Sixty of these a year support the free end of a lead screw, and hold the carriage's rear stop, in a wafer transfer machine. Measure from the floor, below the screw's axis, at the middle of the bearing.

The axis is 30 mm up. The ball bearing is 19 mm across and 6 mm wide. It is held on the screw and must slide in its seat as the 400 mm of stainless screw warms by up to 20 K. The stop is a bought M5 x 25 screw with a urethane head 7.5 mm long. Its axis is 21 mm left and 15 mm up, and its tip 29 mm ahead. The carriage can press it with 150 N.

Room: 8 mm ahead, 10 mm behind and 60 mm up. From 36 mm up, a moving arm passes 16 mm left of the axis. The floor is an 8 mm plate, open to screws from below.

Heat lengthens the screw by about 17e-6 x 400 x 20 = 0.14 mm, so this end must guide the bearing without gripping it. The bore is 19.03 and runs right through the 10 thickness. That leaves the 6 wide bearing 2 at each end.

I mill the housing from 6061. The foot is 56 wide and 22 high, to take in the stop's M5 thread at 21 left. Above it the head narrows to 28, which clears the moving arm and leaves 4.5 of wall round the bore.

Two M4 threads in the foot, 22 apart, take screws from below. The stop's 150 N acts 15 up and tips the housing about its rear edge, 5 from the screws: 450 N in all. As the stop lies outside them, the nearer screw takes up to 450 x 32 / 22 = 650 N, or 75 MPa in M4.

The part in CadQuery (millimetres):

```python
"""Floating housing."""

import cadquery as cq

PITCH = {2: 0.4, 3: 0.5, 4: 0.7, 5: 0.8, 6: 1, 8: 1, 10: 0.75}  # M8 and M10 are fine
LEAD_IN = 0.5
BASE_Z, BASE_T = 5, 8
FLOOR = BASE_Z + BASE_T
SCREW_Z = 43
AXIS_H = SCREW_Z - FLOOR
BEARING_D = 19
FLOATING_T = 10
HOUSING_X = 28
HOUSING_FOOT = 22
HOUSING_HEAD = 14
HOUSING_SCREW_X = 11
BUFFER_X = -21
BUFFER_H = 15


def both(spots):
    """Each spot on the left and on the right."""
    return [(side * x, *rest) for x, *rest in spots for side in (-1, 1)]


def symmetric(corners):
    """A closed outline from the corners of its right half, from the foot up."""
    return cq.Workplane("XZ").polyline([*corners, *[(-x, y) for x, y in reversed(corners)]]).close()


def housing(thickness):
    """A bearing housing: a wide foot, and a head round the bore."""
    corners = [
        (HOUSING_X, 0),
        (HOUSING_X, HOUSING_FOOT),
        (HOUSING_HEAD, HOUSING_FOOT),
        (HOUSING_HEAD, AXIS_H + HOUSING_HEAD),
    ]
    inner_corners = cq.selectors.BoxSelector(
        (-HOUSING_HEAD - 1, -1, HOUSING_FOOT - 1), (HOUSING_HEAD + 1, 1, HOUSING_FOOT + 1)
    )
    return (
        symmetric(corners)
        .extrude(thickness / 2, both=True)
        .edges("|Y").edges(inner_corners).fillet(5.5)
        .edges("|Y and (>X or <X or >Z) and (not <Z)").fillet(2)
    )


bore_d = BEARING_D + 0.03
screws = both([(HOUSING_SCREW_X, 0)])

result = (
    housing(FLOATING_T)
    .copyWorkplane(cq.Workplane("XZ", origin=(0, -FLOATING_T / 2, AXIS_H)))
    .cskHole(bore_d, bore_d + 2 * LEAD_IN, 90)
    .copyWorkplane(cq.Workplane("XZ", origin=(BUFFER_X, -FLOATING_T / 2, BUFFER_H)))
    .hole(5)
    .copyWorkplane(cq.Workplane("XY"))
    .pushPoints(screws)
    .circle(4 / 2)
    .cutBlind(9.5)
    .copyWorkplane(cq.Workplane("XY"))
    .pushPoints(screws)
    .circle((4 - PITCH[4]) / 2)
    .cutBlind(9.5 + 3 * PITCH[4])
)
```
